One half of a toy robot's foot gearbox, used in both feet: 400,000 a year. Datum: the floor below the upright motor's axis, on the joint with the lid; x into this half, y rearward, z up. Places are (y, z).

- Motor: can 20 across, 15 over flats, z 25 to 50, with a 6 mm boss below and a 10 mm one on top, up to z 52, between the terminals at x ±6.2.
- Gear pins, 2 × 18, centred on the joint at (-10.5, 12) and (0, 12). Gears on them end at x 1.2 and 4.1.
- Axle: 2.6 mm at (10.5, 12), collar ending at x -0.35, wheels from x 10.4.
- Gears reach 8.4 from their axes; teeth push with up to 11 N.
- Lid: 2.3 × 8 screws at (±14.3, 24.4), heads 2.6 beyond the joint, sockets 3.9 × 1.
- Shoe: a 3 mm peg at (-23.2, 10), a shelf at z 27.5 that rests on the rear screw boss, and a boss with a 3.1 bore from x 11 at (-9, 17.5). There, in one of the feet, a 2 mm thick link with a 3.15 eye must turn, under 45 N.
- Two 0.9 mm leads to hold at (4.8, 40).

The axle runs directly in the case, so I choose acetal, which slides well on steel when greased. It is injection moulded and parted on the joint, with the bores for pins, axle and screws along the pull.

The gear chamber has an 8.9 mm radius, half a millimetre beyond the teeth, and a 1.2 mm wall, 1.1 mm at its end. That puts its underside about 1.75 mm off the floor. Above it, a cradle holds the motor by its flats and round sides.

Bosses inside end 0.15 mm short of the two gears and the axle's collar, and so set their end play. The axle's boss runs out to x 10.15, close to the wheel. Draft opens its bore from 2.72 mm there to 2.92 mm at the inner end, so the axle bears near the outer end only, not over the whole 10 mm. Even if just 1 mm touches, 11 N presses it with 11 / (2.6 × 1) = 4 MPa, which is little for acetal. The gear pins sit in blind holes.

A 3 mm peg outside carries the link; its tip reaches x 14, into the shoe's boss, so that it is held at both ends. A lug takes the shoe's peg, and two ribs pinch the leads. The corners of chamber and cradle are rounded 0.6 mm inside, where a fall would crack a sharp one, and 1.7 mm outside, which keeps the wall even.

The model, in build123d:

```python
"""Gearbox case."""

import math
from build123d import *

LEFT = Vector(1, 0, 0)
RIGHT = Vector(-1, 0, 0)
UP = Vector(0, 0, 1)
SIDES = (1, -1)
ARC = "arc"  # marks the middle point of an arc in an outline
PLAY = 0.15
INNER_R = 0.6
ANKLE_Z = 25
LINK_Y, LINK_DROP = -9, 7.5  # the link's pivot lies ahead of the ankle's axis, and below it
LINK_PIVOT = (LINK_Y, ANKLE_Z - LINK_DROP)
PILOT_D = 1.95
POST_D = 4.6
SPIGOT = 1
SCREW_SEAT = 2.6
CASE_SCREWS = [(s * 14.3, 24.4) for s in SIDES]


def oblong(u0, v0, u1, v1):
    return [(u0, v0), (u1, v0), (u1, v1), (u0, v1)]


WIRE_D = 0.9
CLIP_L, CLIP_H, CLIP_T, CLIP_PINCH = 4, 2.3, 1.2, 0.1  # two ribs that grip a pair of leads
CASE_CLIP = (4.8, 40)
MODULE = 0.5
SMALL_TEETH = 10
LARGE_TEETH = 32
CENTRES = MODULE * (SMALL_TEETH + LARGE_TEETH) / 2
WHEEL_D = 24
WHEEL_X = 10.4
AXLE_Y = CENTRES
AXLE_Z = WHEEL_D / 2
PIN_D = 2
PIN_L = 18
RUN = 0.12
AXLE_JOURNAL = 2.6
AXLE_COLLAR = (4, 0.8)
CASE_IN, CASE_OUT, CHAMBER_R, CASE_WALL = 7.6, 8.7, 8.9, 1.2
MOTOR_D = 20
MOTOR_L = 25
MOTOR_Z = 25
CRADLE_D, CRADLE_TOP = MOTOR_D + 0.2, MOTOR_Z + MOTOR_L + 0.1
CROWN_BACK = 4.1
SECOND_X = 1.2
OUTPUT_X = -1.15
CASE_LUG, LINK_PEG_D = (-23.2, 10), 3


def tan(degrees):
    return math.tan(math.radians(degrees))


def spot(pull, u, v, w=0):
    """The point w along the pull from (u, v) on the seam."""
    return (Vector(u, 0, v) if pull.Y else Vector(0, u, v) if pull.X else Vector(u, v, 0)) + pull * w


def lofted(sections, ruled=False):
    """A loft whose flat faces are true planes."""
    return Solid(Shell([Face(face.outer_wire()) if face.is_planar else face for face in Solid.make_loft(sections, ruled).faces()]))


def closed_wire(outline, points):
    """Lines through the points, and arcs where their outline marks them."""
    edges = []
    for k, p in enumerate(outline):
        after = (k + 1) % len(outline)
        if ARC in p:
            edges.append(Edge.make_three_point_arc(points[k - 1], points[k], points[after]))
        elif ARC not in outline[after]:
            edges.append(Edge.make_line(points[k], points[after]))
    return Wire(edges)


def ring(pull, outline, w, grow=0.0):
    """An outline of lines and arcs at the depth w, grown all round."""
    flat = [complex(*p[:2]) for p in outline]
    sense = math.copysign(1, sum((p.conjugate() * q).imag for p, q in zip(flat, flat[1:] + flat[:1])))
    points = []
    for p, q, r in zip(flat[-1:] + flat, flat, flat[1:] + flat[:1]):
        m, n = (e / abs(e) * -1j * sense for e in (q - p, r - q))
        q += (m + n) * grow / max(1 + (m.conjugate() * n).real, 0.3)
        points.append(spot(pull, q.real, q.imag, w))
    return closed_wire(outline, points)


def prism(pull, outline, start=-2, end=38, grow=0.0, draft=0.7, true_at=18):
    """An outline drawn along the pull. It narrows by draft, and has its true size at the depth true_at."""
    return lofted([ring(pull, outline, w, grow + (true_at - w) * tan(draft)) for w in (start, end)], ruled=True)


def rod(pull, u, v, d, start, end, draft=0.0):
    """A pin, boss or hole along the pull, d across at its start, widening by draft."""
    plane, length = Plane(spot(pull, u, v, start), z_dir=pull * math.copysign(1, end - start)), abs(end - start)
    return Solid.make_cone(d / 2, d / 2 + length * tan(draft), length, plane) if draft else Solid.make_cylinder(d / 2, length, plane)


def pilot(pull, u, v, start, end):
    """The cored hole that a tapping screw cuts its thread in."""
    return rod(pull, u, v, PILOT_D, start, end, -0.55)


def clip(pull, u, v, d, start, end):
    """Two ribs that pinch a pair of upright leads of the diameter d between them."""
    half = d - CLIP_PINCH / 2
    return [prism(pull, oblong(u + s * half, v - CLIP_L / 2, u + s * (half + CLIP_T), v + CLIP_L / 2), start, end, draft=0) for s in SIDES]


def cut_to(solid, *limits):
    with BuildPart() as kept:
        add(solid)
        add(limits, mode=Mode.INTERSECT)
    return kept.part


def corners(body, hollow=False, least=40):
    """The edges at which the faces of a body turn by more than least degrees: outward, or into a hollow."""
    sides, found = {}, []
    for face in body.faces():
        for edge in face.edges():
            sides.setdefault(edge, []).append(face)
    for edge, faces in sides.items():
        if len(faces) == 2 and edge.length > 0.01:
            first, second = (face.normal_at(edge @ 0.5) for face in faces)
            if first.get_angle(second) > least and (first.cross(second).dot(edge % 0.5) < 0) == hollow:
                found.append(edge)
    return found


def rounded(body, pick, radius=INNER_R, **kind):
    """Rounds those corners of a body whose middle passes pick. The corners of a room are the inside corners of the piece round it."""
    with BuildPart() as soft:
        add(body)
        if radius:
            fillet([edge for edge in corners(soft.part, **kind) if pick(edge @ 0.5)], radius)
    return soft.part


def above(pull, depth=0.0):
    """Picks what lies beyond that depth along the pull."""
    return lambda point: point.dot(pull) > depth


def chamber(pull, wall, start, depth):
    r = CHAMBER_R + wall
    return prism(pull, [(-CENTRES, AXLE_Z - r), (CENTRES, AXLE_Z - r), (CENTRES + r, AXLE_Z, ARC), (CENTRES, AXLE_Z + r), (-CENTRES, AXLE_Z + r), (-CENTRES - r, AXLE_Z, ARC)], start, depth, draft=1, true_at=depth)


def tower(pull, wall, start, depth, z0=AXLE_Z + 6, z1=CRADLE_TOP):
    """The cradle round the motor's can."""
    return cut_to(rod(UP, 0, 0, CRADLE_D + 2 * wall, z0 - 1, z1 + 3), prism(pull, oblong(-15, z0, 15, z1 + wall), start, depth, draft=0.6, true_at=depth))


def case_half(pull, bosses=()):
    """What both halves of a gearbox share: gear chamber, motor cradle, pin seats and mounting pegs."""
    with BuildPart() as room:
        add([chamber(pull, 0, -1, CASE_IN), tower(pull, 0, -1, CASE_IN, z1=MOTOR_Z - 1.6), tower(pull, 0, -1, CASE_IN, z0=MOTOR_Z)])
        add([rod(pull, y, AXLE_Z, d, w, CASE_OUT, 0.6) for y, d, w in bosses], mode=Mode.SUBTRACT)
    with BuildPart() as case:
        add([chamber(pull, CASE_WALL, 0, CASE_OUT), tower(pull, CASE_WALL, 0, CASE_OUT)])
        fillet([edge for edge in corners(case.part, least=30) if (edge @ 0.5).dot(pull) > 1], INNER_R + CASE_OUT - CASE_IN)
        add([rod(pull, y, AXLE_Z, d + 1, -0.5, 1) for y, d, w in bosses if w < 0])  # the axle's boss passes the seam
        add([rod(pull, y, AXLE_Z, 4.6, CASE_IN, WHEEL_X - 0.25) for y in (-CENTRES, 0, AXLE_Y)])
        add(clip(pull, *CASE_CLIP, WIRE_D, CASE_OUT - 0.5, CASE_OUT + CLIP_H))
        add([rod(pull, *CASE_LUG, 5.6, CASE_OUT, 0, 0.6), prism(pull, oblong(CASE_LUG[0], CASE_LUG[1] - 0.8, -CENTRES - CHAMBER_R, CASE_LUG[1] + 1.4), 0, CASE_OUT - 1, true_at=4)])
        add(rod(pull, *LINK_PIVOT, LINK_PEG_D + 0.05, CASE_IN + 0.3, CASE_OUT + 5.3, -0.55))
        height = SCREW_SEAT if pull is RIGHT else 6.5
        add([prism(pull, [(y, z - 2.9), (y + math.copysign(2.9, y), z, ARC), (y, z + 2.9), (y * 0.6, z + 2.9), (y * 0.6, z - 2.9)], 0, height, true_at=height) for y, z in CASE_SCREWS])
        add(rounded(room.part, above(pull, 1), least=30), mode=Mode.SUBTRACT)
        add([rod(UP, 0, 0, 6.1, MOTOR_Z - 2, MOTOR_Z + 1), prism(pull, oblong(-5.3, CRADLE_TOP - 0.5, 5.3, CRADLE_TOP + 3), -1, 12, true_at=CASE_IN)], mode=Mode.SUBTRACT)
        add([rod(pull, y, AXLE_Z, PIN_D + 0.02, PIN_L / 2 + 0.15, -1, 0.55) for y in (-CENTRES, 0)], mode=Mode.SUBTRACT)
        add([rod(pull, AXLE_Y, AXLE_Z, AXLE_JOURNAL + RUN, WHEEL_X, -2, 0.55), rod(pull, *CASE_LUG, LINK_PEG_D + 0.25, -1, 12, -0.55)], mode=Mode.SUBTRACT)
    return case.part


with BuildPart() as case:
    add(case_half(LEFT, [(-CENTRES, PIN_D + 2.2, SECOND_X + PLAY), (0, PIN_D + 2.2, CROWN_BACK + PLAY), (AXLE_Y, AXLE_JOURNAL + 2.2, OUTPUT_X + AXLE_COLLAR[1] + PLAY)]))
    add([rod(LEFT, y, z, POST_D - 0.8, -SPIGOT, 0.5) for y, z in CASE_SCREWS])
    add([pilot(LEFT, y, z, -1.5, 9) for y, z in CASE_SCREWS], mode=Mode.SUBTRACT)

result = case.part
```
